Two identical short shafts in a robot's wrist each connect a right-angle mitre drive with a spur gear. 800 a year.

Along the shaft, from the point where the mitre gears' axes meet:
- The shaft may come no nearer than 16 mm.
- Mitre gear with a 15 mm keyed bore, its hub ending at 38, with a 0.5 mm shim behind it; 20 teeth of module 2, 8 mm wide.
- Two ball bearings, 20 × 47 × 14, from 45 to 59 and from 68 to 82.
- Spur gear with a 17 mm keyed bore, from 88 to 112; teeth from 101, on a 38 mm pitch circle. It is fitted last, from the outside, and held by a standard circlip.
- Both keys are 5 × 5 × 18.
- 18 Nm at peak, 5,500 rpm, both directions, in oil.

The diameters fall from the middle to both ends, so each piece slides on from its own side: 25 mm between the bearings, then 20, then 15 for the mitre gear and 17 for the spur gear. The 25 mm collar is 9 mm wide and sets the bearings' distance. Shoulders at 38.5 and 88 locate shim and gear.

The spur gear overhangs. At 18 Nm its teeth push with about 1.0 kN, 31.5 mm from the middle of the outer bearing, which bends the 20 mm seat with 40 MPa. The mitre gear overhangs too, and governs: the middle of its teeth lies at 17.2, on a 34.3 mm circle, and pushes sideways with 1.05 kN. At the inner keyway's end, 19.3 mm away, that bends the 12 mm core with 120 MPa. Twist at the inner keyway, on the same core, gives 53 MPa. Together they make 150 MPa; even doubled by the keyway's notch, that stays under the 450 MPa or so that the steel below bears in reversed bending. The bending reverses with every turn and the twist with each change of direction, so I take tempered 42CrMo4.

It is turned from bar, keyed, and ground on all four seats, each 0.01 over size, which is a push fit for the bearings. A 1.1 mm groove at 112 takes the circlip, with 1.5 mm of shaft left beyond it.

CAD program (CadQuery, mm):

```python
"""Side shaft."""

import cadquery as cq

PUSH = 0.01

KEY_WIDTH, KEY_HEIGHT, KEY_SHAFT = 5, 5, 3  # DIN 6885, with its depth in shaft
SIDE_GEAR_Y = (-101, -112)
SIDE_BEARINGS = (-45, -68)
SHAFT_GROOVE = (16.2, 1.1)
EDGE = 0.5
SHIM = 0.5

SMALL_KEY_L = 18
SIDE_HUB_Y = 88
SIDE_START = 17
# diameter, end, faces with broken edges
SIDE_SHAFT = [
    (15 + PUSH, 38 + SHIM, "<Z"),
    (20 + PUSH, -SIDE_BEARINGS[0] + 14, "<Z"),
    (25, -SIDE_BEARINGS[1], "<Z or >Z"),
    (20 + PUSH, SIDE_HUB_Y, ">Z"),
    (17 + PUSH, -SIDE_GEAR_Y[1], None),  # grooves for rings keep their edges
    (SHAFT_GROOVE[0], SHAFT_GROOVE[1] - SIDE_GEAR_Y[1], None),
    (17 + PUSH, 2.6 - SIDE_GEAR_Y[1], ">Z"),
]
SIDE_KEYWAYS = [(15, 18.5), (17, SIDE_HUB_Y + 3)]  # diameter, start

shaft = cq.Workplane("XY")
z = SIDE_START
for d, end, broken in SIDE_SHAFT:
    step = cq.Workplane("XY", origin=(0, 0, z)).circle(d / 2).extrude(end - z)
    if broken:
        step = step.faces(broken).edges().chamfer(EDGE)
    shaft = shaft.union(step) if shaft.objects else step
    z = end

for d, z0 in SIDE_KEYWAYS:
    # The floor of a keyway on the +x side of a shaft.
    keyway = (
        cq.Workplane("YZ", origin=(d / 2 - KEY_SHAFT, 0, z0 + SMALL_KEY_L / 2))
        .slot2D(SMALL_KEY_L, KEY_WIDTH, 90)
        .extrude(KEY_HEIGHT)
    )
    shaft = shaft.cut(keyway)

result = shaft
```
